Cover the gap between two solar modules on a robot's roof, 12 a year. It keeps rain off the cables and carries the controls. The gap is 170 mm wide and the modules 35 mm high.

Datum: the frame's top face at the robot's centre, y forward. The frame ends at y = ±850.

- Four M6 posts, 36 high: x ±58, y −630 and 690.
- Lifting lugs, 6 thick, pass through: x ±29.5, y −630 and 490. Their heads are 50 long, and their necks, at the cover's height, 32.
- The mast's stay turns beside the left front lug, at x −26 to −16, and reaches down to 39.5 above the frame.
- Tank fillers with 41 mm beads: x ±52, y 598, each with M4 screws 30 before and behind.
- Antennas and buttons with 16 mm threads: x 0, y −725, −555, −490, −425.
- An emergency stop for a 22 mm hole faces a person behind.
- A camera cable leaves forward at x 55, 18 up; its plug needs a 16 mm hole.
- The camera mast's two ears, 6 thick, stand on the frame at x ±81.6, from y 812 forward.
- Hands must reach the cables between y −340 and 370.

Our brake folds 2 m.

A shallow channel gives a flat top for the controls and sides that stiffen it. I fold it from 2 mm 5052-H32, laser cut with all its holes and powder coated. It is 169 mm wide, which leaves 0.5 mm beside each module, and its top lies 38 mm above the frame. The longest bend is 1,573 mm, within the brake's reach.

At the rear the top bends down by 25° into a nose 74 mm long. The stop button sits there in a 22.3 mm hole, tilted towards the person behind. Folded cheeks close the nose's sides, and a front wall closes the other end, with the 16 mm cable hole in it.

The hand opening is 76 × 716 mm, and its six 5.4 mm holes take clinch nuts for a hatch. Lug slots are 9 × 54 mm, so 1.5 mm stays free on each side of a lug and 11 mm at each end of its neck. Rain would get in through these gaps, so I close each slot with a 1 mm silicone rubber pad of 24 × 70 mm, with a 6 × 32 mm hole for the neck and slit to one end. It goes on once the cover is screwed down and before the mast's stay is fitted. Neutral silicone sealant bonds it to the cover and the lug and shuts the slit, and is wiped level with the pad. A 3 mm pad would foul the stay, which passes 1.5 mm above the cover; this one leaves it 0.5 mm, less the sealant under the pad, which is therefore pressed down to a thin film. To lift the cover off, the pads must be cut free and then renewed. Filler holes are 42 mm and pass the beads.

CAD program (CadQuery, mm):

```python
"""Spine. z = 0 is the underside of its flat top, 36 mm above the frame's top face; FRAME_LOW, FRAME_TOP, SPINE_TOP and the grommet's z count from the ground."""

import math
import cadquery as cq

LENGTH = 1700
RAIL = 40
FRAME_LOW = 1180
FRAME_TOP = FRAME_LOW + RAIL
EDGE_Y = (LENGTH - RAIL) / 2
LEG_RAIL_PITCH = 200
REAR_LEG_RAIL_Y = -EDGE_Y + LEG_RAIL_PITCH
FRONT_LEG_RAIL_Y = (490, 490 + LEG_RAIL_PITCH)
CLEAR = {3: 3.4, 4: 4.5, 5: 5.5, 6: 6.6, 8: 9, 10: 11}  # ISO 273 medium
CLINCH_HOLE = {4: 5.4, 6: 8.75}
SPINE_T, SPINE_W, SPINE_TOP = 2, 169, 1258
SPINE_REAR, SPINE_FRONT, NOSE_ANGLE, NOSE_LENGTH, CHEEK_L = -775, 802, 25, 74, 50
STOP_HOLE = 22.3
STOP_DOWN = 30
ANTENNA_Y, BUTTON_Y, RADIO_Y = -725, -490, -425
RESET_Y = -555
SPINE_GROMMET, SPINE_GROMMET_HOLE = (55, 1238), 16  # x and z in the front wall; the bare hole passes an RJ45 plug
HATCH_W, HATCH_L, HATCH_Y, HATCH_LAP = 120, 760, 15, 22
HATCH_SCREWS = [(x, y) for x in (-50, 50) for y in (-330, 0, 330)]
POST_X = 58
POST_Y = (REAR_LEG_RAIL_Y, FRONT_LEG_RAIL_Y[1])
LUG_T = 6
LUG_D = 50
LUG_GAP = 53
LUG_Y = (REAR_LEG_RAIL_Y, FRONT_LEG_RAIL_Y[0])
PANEL_HOLE = 16.3
TRAY_REAR = 480
TRAY_DEPTH = 236
TRAY_Y = TRAY_REAR + TRAY_DEPTH / 2
FILLER_X = 52
FILLER_SCREW = 30
FILLER_BEAD = 41


def bend(length, angle):
    """A round bend along x, from a sheet's edge at y = 0 outward and down."""
    t = SPINE_T
    return cq.Workplane("XZ").center(0, t / 2).rect(length, t).revolve(angle, (0, -1.5 * t), (-1, -1.5 * t))


def wall(length, drop):
    """A bend and the plain wall below it, with its two free corners rounded."""
    t = SPINE_T
    leaf = (
        cq.Workplane("XY")
        .box(length, t, drop, centered=(True, False, False))
        .translate((0, t, -t - drop))
        .edges("|Y and <Z")
        .fillet(3)
    )
    return bend(length, 90).union(leaf)


def make_top(half):
    t = SPINE_T
    hatch = (
        cq.Workplane("XY")
        .center(0, HATCH_Y)
        .rect(HATCH_W - 2 * HATCH_LAP, HATCH_L - 2 * HATCH_LAP)
        .extrude(t)
        .edges("|Z")
        .fillet(12)
    )
    # they pass the lugs' heads; a 1 mm rubber pad, bonded on top, seals each round its lug's neck
    lug_slots = (
        cq.Workplane("XY")
        .pushPoints([(s * (LUG_GAP + LUG_T) / 2, y) for s in (-1, 1) for y in LUG_Y])
        .rect(LUG_T + 3, LUG_D + 4)
        .extrude(t)
        .edges("|Z")
        .fillet(1)
    )
    return (
        cq.Workplane("XY")
        .box(2 * half, SPINE_FRONT - SPINE_REAR, t, centered=(True, False, False))
        .translate((0, SPINE_REAR, 0))
        .cut(hatch)
        .cut(lug_slots)
        .faces(">Z")
        .workplane(origin=(0, 0, 0))
        .pushPoints([(s * POST_X, y) for s in (-1, 1) for y in POST_Y])
        .hole(CLEAR[6])
        .pushPoints([(x, y + HATCH_Y) for x, y in HATCH_SCREWS])
        .hole(CLINCH_HOLE[4])
        .pushPoints([(s * FILLER_X, TRAY_Y + k * FILLER_SCREW) for s in (-1, 1) for k in (-1, 1)])
        .hole(CLINCH_HOLE[4])
        .pushPoints([(s * FILLER_X, TRAY_Y) for s in (-1, 1)])
        .hole(FILLER_BEAD + 1)
        .pushPoints([(0, y) for y in (ANTENNA_Y, RESET_Y, BUTTON_Y, RADIO_Y)])
        .hole(PANEL_HOLE)
    )


def make_nose(end, drop):
    """The sloping nose with its two cheeks, drawn flat along +y and then tilted behind its bend."""
    t = SPINE_T
    slope = math.radians(NOSE_ANGLE)
    cheek = [
        (0, 0),
        (CHEEK_L, 0),
        (CHEEK_L, (drop - t - CHEEK_L * math.sin(slope)) / math.cos(slope)),
        ((drop - t) * math.sin(slope), (drop - t) * math.cos(slope)),
    ]
    cheek_leaf = (
        cq.Workplane("YZ", origin=(end + t, t, -t))
        .polyline([(x, -y) for x, y in cheek])
        .close()
        .extrude(t)
    )
    cheek_side = (
        bend(CHEEK_L, 90)
        .rotate((0, 0, 0), (0, 0, 1), -90)
        .translate((end, t + CHEEK_L / 2, 0))
        .union(cheek_leaf)
    )
    nose = (
        cq.Workplane("XY")
        .box(2 * end, NOSE_LENGTH, t, centered=(True, False, False))
        .edges("|Z and >Y")
        .fillet(3)
        .faces(">Z")
        .workplane(origin=(0, STOP_DOWN, 0))
        .hole(STOP_HOLE)
        .union(cheek_side)
        .union(cheek_side.mirror("YZ"))
        .rotate((0, 0, -t), (1, 0, -t), -NOSE_ANGLE)
    )
    return (
        bend(2 * end, NOSE_ANGLE)
        .union(nose)
        .rotate((0, 0, 0), (0, 0, 1), 180)
        .translate((0, SPINE_REAR, 0))
    )


def make_spine():
    t = SPINE_T
    half, drop = SPINE_W / 2 - 2 * t, SPINE_TOP - FRAME_TOP - 2 * t - 4
    end = half - t
    side = (
        wall(SPINE_FRONT - SPINE_REAR - 2 * t, drop)
        .rotate((0, 0, 0), (0, 0, 1), -90)
        .translate((half, (SPINE_REAR + SPINE_FRONT) / 2, 0))
    )
    grommet_hole = (
        cq.Workplane("XZ", origin=(SPINE_GROMMET[0], 0, SPINE_GROMMET[1] - SPINE_TOP + t))
        .circle(SPINE_GROMMET_HOLE / 2)
        .extrude(-3 * t)
    )
    front = wall(2 * end, drop).cut(grommet_hole).translate((0, SPINE_FRONT, 0))
    return (
        make_top(half)
        .union(make_nose(end, drop))
        .union(side)
        .union(side.mirror("YZ"))
        .union(front)
    )


result = make_spine()
```
